- One of two plain bearings for the motor pinion of a finger drive. They keep the tooth load off the gearhead's shaft.
- Journal: hardened and ground steel, 4.5 mm.
- Seats: 6 mm holes in two aluminium walls whose facing sides are 4.6 mm apart. The thinner wall is 2.9 mm thick.
- Between the walls run the pinion's teeth, 3.6 mm wide and centred. The bushes also locate the pinion endways.
- Load: at most 0.79 N m at 7 mm pitch radius, 120 N with the 20° flank, shared equally by both bushes. About 22 rpm.
- Thin instrument oil only, since a clutch sits next door.
- 120 a year.

Each bush bears 60 N at 22 rpm, so a plain bronze bush does the work of a ball bearing in a 6 mm hole. It is turned from phosphor bronze in one clamping.

The body is 6.02 mm across, for a light press fit, and 2.8 mm long, so it stays inside the thinner wall. Its end tapers to 5.6 mm to start straight. The bore is turned to 4.53 mm. The press fit closes it by about 0.01 mm, which leaves about 0.02 mm for oil, still enough for a 4.5 mm journal at this speed.

There is 0.5 mm between each wall and the teeth. A collar 0.4 mm thick and 6.6 mm across fills most of it, so the pinion has 0.2 mm of end play and its teeth rub on bronze, not on aluminium. With the collar the bore is 3.2 mm long, and the pressure is 60 / (4.5 × 3.2) = 4.2 MPa.

The part in build123d (millimetres):

```python
"""Pinion bush."""

from build123d import *

JOURNAL_D = 4.5
PINION_BUSH_D, PINION_BUSH_L, BUSH_COLLAR = 6, 2.8, (6.6, 0.4)


def outline(points, radius=0, plane=Plane.XY, inner=0):
    """A closed polygon with all its corners rounded, or only the inner ones."""
    area = sum(a[0] * b[1] - a[1] * b[0] for a, b in zip(points, [*points[1:], points[0]]))
    corners = [Vector(*p) for p in (points if area > 0 else points[::-1])]
    with BuildSketch(plane) as sketch:
        Polygon(*corners, align=None)
        if radius:
            fillet(sketch.vertices(), radius)
        if inner:
            hollow = [b for a, b, c in zip([corners[-1], *corners], corners, [*corners[1:], corners[0]]) if (b - a).cross(c - b).Z < 0]
            fillet([sketch.vertices().sort_by_distance(p)[0] for p in hollow], inner)
    return sketch.sketch


def half(profile, bore=0):
    """Half the section of a turned piece, from its (diameter, z) outside and its bore."""
    return outline([(bore / 2, profile[0][1]), *((d / 2, z) for d, z in profile), (bore / 2, profile[-1][1])], plane=Plane.XZ)


JOURNAL_HOLE = JOURNAL_D + 0.03
PINION_BUSH = [(BUSH_COLLAR[0], -BUSH_COLLAR[1]), (BUSH_COLLAR[0], 0), (PINION_BUSH_D + 0.02, 0), (PINION_BUSH_D + 0.02, PINION_BUSH_L - 0.2), (PINION_BUSH_D - 0.4, PINION_BUSH_L)]

with BuildPart() as bush:
    revolve(half(PINION_BUSH, JOURNAL_HOLE), Axis.Z)

result = bush.part
```
